Design the left-hand bearing of a microscope's focus drive. It supports the pinion, the tube that carries the left focus knob, and a ring that users set to limit the travel.

- Datum: the arm's left side face on the pinion's axis, outward positive.
- Arm: aluminium wall 7.6 mm thick, with a 16 mm bore.
- Pinion: steel journal, 9.96 mm, from -19 to -10 mm; its teeth begin at -19 mm.
- Tube: stainless steel, 6.96 mm, runs right through and turns separately from the pinion.
- The knob's hub is fixed to the tube, with its inner face at +11 mm.
- Limit ring: 20 mm bore, from 0 to +8 mm, turned by hand. An M3 screw in it clamps on this part at +5.3 mm and may pass on 1 N m.
- The pinion presses sideways with 93 N at worst.
- Greased for life, at 5 to 40 °C.
- 4,000 are needed yearly.

Three parts turn here at different times, so the bush has three running surfaces: a 10 mm bore for the pinion, a 7 mm bore for the tube and a 19.96 mm outside for the limit ring. Turned brass C360 suits the steel pinion and tube.

The bush presses into the arm over 7.5 mm with 0.05 mm of interference, up to a shoulder on the wall. If the clamped ring passes on 1 N m, the fit must resist 1,000 / 8 = 125 N round its surface. At a friction of 0.15 that needs about 2 MPa, and the interference gives many times more.

Pressing narrows a bore, so both bearings lie clear of the pressed length. The pinion runs further in, where the shank is 15 mm across and ends 0.1 mm from the teeth. The tube runs further out, in the last 8 mm. Between them the 10 mm bore stands clear of the tube.

The outer end lies at +11 mm, where the knob's hub turns against it.

The model, in build123d:

```python
"""Plain bush. Z runs outward along the pinion's axis from the arm's middle; the arm's left side face, the brief's datum, is at z = 25."""

from build123d import *

PLAY = 0.04
TIGHT = 0.05
ARM_HALF = 25
HUB_IN = 36
BUSH_SHANK = [(10, 6.1), (15, 6.1), (15, 16), (16 + TIGHT, 17.5), (16 + TIGHT, ARM_HALF)]
TUBE_D = 7


def turned(*outline, mode=Mode.ADD):
    """Revolves an outline of (diameter, z) about Z; a third number rounds that corner."""
    with BuildSketch(Plane.XZ) as section:
        figure([(d / 2, *rest) for d, *rest in outline])
    revolve(section.sketch, Axis.Z, mode=mode)


def figure(corners):
    """A polygon in the open sketch; a third number rounds that corner."""
    with BuildSketch() as flat:
        Polygon(*[c[:2] for c in corners], align=None)
        for x, y, r in (c for c in corners if len(c) == 3):
            fillet(flat.vertices().sort_by_distance((x, y, 0))[0], r)
    add(flat.sketch)


with BuildPart() as p:
    turned(*BUSH_SHANK, (20 - PLAY, ARM_HALF), (20 - PLAY, HUB_IN), (TUBE_D, HUB_IN), (TUBE_D, HUB_IN - 8), (10, HUB_IN - 8))

result = p.part
```
